This gear passes a servo motor's drive to the hollow reducer that turns a robot arm. It stands on the end face of the reducer's input sleeve; count heights from that face.

The sleeve's flange is 136 across and has six M8 threads on a 112 circle. Its bore is 90, and a fixed tube of 80 with cables runs through it. The pinion has 27 teeth, module 2.5, 20°, on an axis 150 away, and its teeth lie between 5 and 35. The reducer's case ends 12 below the face, and the housing's ceiling is 42 above it.

The gear must turn the sleeve 27/93 as fast as the motor. It sees 141 N m at peak and about 1,050 rpm, reversing all day, in grease. We need 120 a year.

Ratio and centre distance settle the teeth: 93 at module 2.5, since 2.5 x (27 + 93) / 2 = 150. They run from 8 to 33, wholly inside the pinion's width, so small height errors cost no contact.

Tooth force at peak is 141 / 0.1163 = 1,210 N. Bending is about 1,210 / (25 x 2.5 x 0.45) = 43 MPa, so strength is no issue. Wear under constant reversing is, hence case-hardened 16MnCr5. The gear is turned from a rolled ring, hobbed, hardened and then ground in the recess that centres it. The flanks stay as hobbed, which saves money and costs some noise.

A recess 3 deep fits over the 136 flange and centres the gear. Six screws clamp a 16 web. Above it the gear is dished to 196, which leaves a 15 rim under the teeth and sinks the screw heads below the gear's top. The bore of 92 clears the cable tube.

CAD program (build123d, mm):

```python
"""Centre gear."""

import math
from collections import namedtuple
from build123d import *

Z = Vector(0, 0, 1)
HERE = Plane.XY
Holes = namedtuple("Holes", "at spots size depth kind sunk", defaults=(0,))  # kind: clear, tapped, tapped through, reamed, plain, blind
Turned = namedtuple("Turned", "start outside inside edge grooves", defaults=((), 0.5, ()))  # steps of (diameter, end) along z
Clip = namedtuple("Clip", "groove width d")  # a circlip; d is its free edge
Gear = namedtuple("Gear", "module teeth start end")
PITCH = {3: 0.5, 4: 0.7, 5: 0.8, 6: 1.0, 8: 1.25, 10: 1.5, 12: 1.75, 16: 2.0, 20: 2.5}
TAP_DRILL = {3: 2.5, 4: 3.3, 5: 4.2, 6: 5.0, 8: 6.8, 10: 8.5, 12: 10.2, 16: 14.0, 20: 17.5}
CLEARANCE = {3: 3.4, 4: 4.5, 5: 5.5, 6: 6.6, 8: 9.0, 10: 11.0, 12: 13.5, 16: 17.5, 20: 22.0}
COUNTERBORE = {5: 10, 6: 11, 8: 15, 10: 18, 12: 20, 16: 26, 20: 40}
CLIPS = {12: Clip(11.5, 1, 15), 28: Clip(26.6, 1.5, 33), 30: Clip(28.6, 1.5, 35.6), 45: Clip(42.5, 1.75, 52)}  # DIN 471
GROOVE_PLAY = 0.1
DRILL_POINT, JIG_DRILL_POINT = 140, 118
PLAY = 0.04
STOCK = 3  # machining stock on castings
BACKLASH = 0.02  # in modules, off the teeth of each gear


def polar(radius, angle):
    return radius * math.cos(math.radians(angle)), radius * math.sin(math.radians(angle))


def ring(circle, count, first=None):
    """A bolt circle; unless the first angle is given, it straddles the x axis."""
    return [polar(circle / 2, (180 / count if first is None else first) + k * 360 / count) for k in range(count)]


SLEEVE_BORE = 90
SLEEVE_FLANGE = 136
SLEEVE_CIRCLE = 112
TURN_MODULE = 2.5
TURN_GEAR_Z = 93
CENTRE_GEAR_TEETH, CENTRE_WEB = Gear(TURN_MODULE, TURN_GEAR_Z, 8, 33), 16
CENTRE_GEAR = Turned(-3, [(152, CENTRE_GEAR_TEETH.start), (TURN_MODULE * (TURN_GEAR_Z + 2), CENTRE_GEAR_TEETH.end)], [(SLEEVE_FLANGE + PLAY, 0), (SLEEVE_BORE + 2, CENTRE_WEB), (196, CENTRE_GEAR_TEETH.end)])
CENTRE_GEAR_HOLES = Holes(HERE.offset(CENTRE_WEB), ring(SLEEVE_CIRCLE, 6), 8, CENTRE_WEB, "clear")


def outline(points, at=HERE):
    """A polygon; a third number rounds that corner."""
    with BuildSketch(at) as sketch:
        Polygon(*[p[:2] for p in points], align=None)
        for u, v, radius in (p for p in points if len(p) > 2 and p[2]):
            fillet(sketch.vertices().sort_by_distance((u, v, 0))[0], radius)
    return sketch.sketch


def oblong(length, width, radius=0, at=HERE, spots=((0, 0),)):
    with BuildSketch(at) as sketch:
        with Locations(*spots):
            RectangleRounded(length, width, radius) if radius else Rectangle(length, width)
    return sketch.sketch


def spin(points, at=HERE, mode=Mode.ADD):
    """Revolves an outline of (radius, height) about the plane's z."""
    revolve(outline(points, Plane(at.origin, at.x_dir, -at.y_dir)), Axis(at.origin, at.z_dir), mode=mode)


def sleeve(bore, d, start, end, at=HERE, mode=Mode.ADD):
    spin([(bore / 2, start), (d / 2, start), (d / 2, end), (bore / 2, end)], at, mode)


def push(sketch, amount, way=Z, mode=Mode.ADD):
    extrude(sketch, amount, dir=way, mode=mode)


def drill_size(holes):
    return {"clear": CLEARANCE, "tapped": TAP_DRILL, "tapped through": TAP_DRILL}.get(holes.kind, {}).get(holes.size, holes.size)


def drill_depth(holes):
    """To the end of the drill's full diameter: three pitches past a blind thread."""
    return holes.depth + {"tapped": 3 * PITCH.get(holes.size, 0), "reamed": 1, "plain": 0.5, "blind": 0}.get(holes.kind, STOCK)


def drill(*patterns):
    """Threads stand at their major diameter."""
    for holes in patterns:
        r, end = drill_size(holes) / 2, drill_depth(holes)
        mouth = holes.size / 2 if "tapped" in holes.kind else r
        points = [(0, STOCK), (COUNTERBORE[holes.size] / 2, STOCK), (COUNTERBORE[holes.size] / 2, -holes.sunk), (mouth, -holes.sunk)] if holes.sunk else [(0, 0), (mouth, 0)]
        if holes.kind == "tapped":
            points += [(mouth, -holes.depth), (r, -holes.depth), (r, -end), (0, -end - r / math.tan(math.radians(DRILL_POINT / 2)))]
        else:
            points += [(mouth, -end), (0, -end - r / math.tan(math.radians({"reamed": DRILL_POINT, "blind": JIG_DRILL_POINT}.get(holes.kind, 180) / 2)))]
        with BuildPart(mode=Mode.PRIVATE) as cutter:
            spin(points)
        add([holes.at.location * Pos(*spot) * cutter.part.solid() for spot in holes.spots], mode=Mode.SUBTRACT)


def chamfered(start, steps, edge, side):
    """(radius, z) along steps, with every sharp corner broken; side is 1 outside and -1 in a bore."""
    points, sizes = [], [None, *(d for d, _ in steps), None]
    for k, (d, end) in enumerate(steps):
        for z, way, beside in ((start, 1, sizes[k]), (end, -1, sizes[k + 2])):
            c = edge if beside is None else min(edge, round(side * (d - beside) / 2, 3))
            points += [(d / 2 - side * c, z), (d / 2, z + way * c)][::way] if c > 0 else [(d / 2, z)]
        start = end
    return [p for p, q in zip(points, [None, *points]) if q is None or math.dist(p, q) > 0.002]


def turn(piece):
    inside = chamfered(piece.start, piece.inside, piece.edge, -1) if piece.inside else [(0, piece.start), (0, piece.outside[-1][1])]
    spin(chamfered(piece.start, piece.outside, piece.edge, 1) + inside[::-1])
    for groove in piece.grooves:
        sleeve(CLIPS[groove.shaft].groove, groove.shaft + 1, *groove_span(groove), mode=Mode.SUBTRACT)


def groove_span(groove):
    return sorted((groove.z, groove.z + groove.way * (CLIPS[groove.shaft].width + GROOVE_PLAY)))


def keyway_top(key, bore_d):
    return round(bore_d / 2 + key.proud + 0.3, 1)


def keyway(key, bore_d, start, end):
    top = keyway_top(key, bore_d)
    push(oblong(top, key.width, 0, HERE.offset(start), [(top / 2, 0)]), end - start, Z, Mode.SUBTRACT)


def tooth_gap(module, teeth, backlash):
    """One flank of an involute gap, from root to tip, as (radius, angle from the gap's middle); 20 degrees."""
    pitch, pressure = module * teeth / 2, math.radians(20)
    base, root = pitch * math.cos(pressure), pitch - 1.25 * module
    involute = lambda r: math.tan(a := math.acos(min(base / r, 1))) - a
    half = lambda r: math.degrees((math.pi * module / 4 + backlash / 2) / pitch - involute(pitch) + involute(r))
    low, high = max(base, root), pitch + module + 0.3
    return [(root, half(low))] * (root < low) + [(r, half(r)) for r in (low, (3 * low + 2 * high) / 5, high)]


def cut_teeth(gear):
    """Spur teeth; the first stands on the x axis."""
    flank = tooth_gap(gear.module, gear.teeth, BACKLASH * gear.module)
    with BuildSketch(HERE.offset(gear.start)) as gaps:
        with BuildSketch(mode=Mode.PRIVATE) as gap:
            with BuildLine():
                left, right = [polar(r, a) for r, a in flank], [polar(r, -a) for r, a in flank]
                ThreePointArc(*left[-3:])
                ThreePointArc(*right[-3:])
                Line(left[-1], right[-1])
                Polyline(*left[-3::-1], *right[:-2])
            make_face()
        with PolarLocations(0, gear.teeth, 180 / gear.teeth):
            add(gap.sketch)
    push(gaps.sketch, gear.end - gear.start, Z, Mode.SUBTRACT)


blank = CENTRE_GEAR
teeth = CENTRE_GEAR_TEETH
key = None
holes = [CENTRE_GEAR_HOLES]

with BuildPart() as gear:
    turn(blank)
    cut_teeth(teeth)
    if key:
        keyway(key, blank.inside[0][0], blank.start, blank.outside[-1][1])
    drill(*holes)

result = gear.part
```
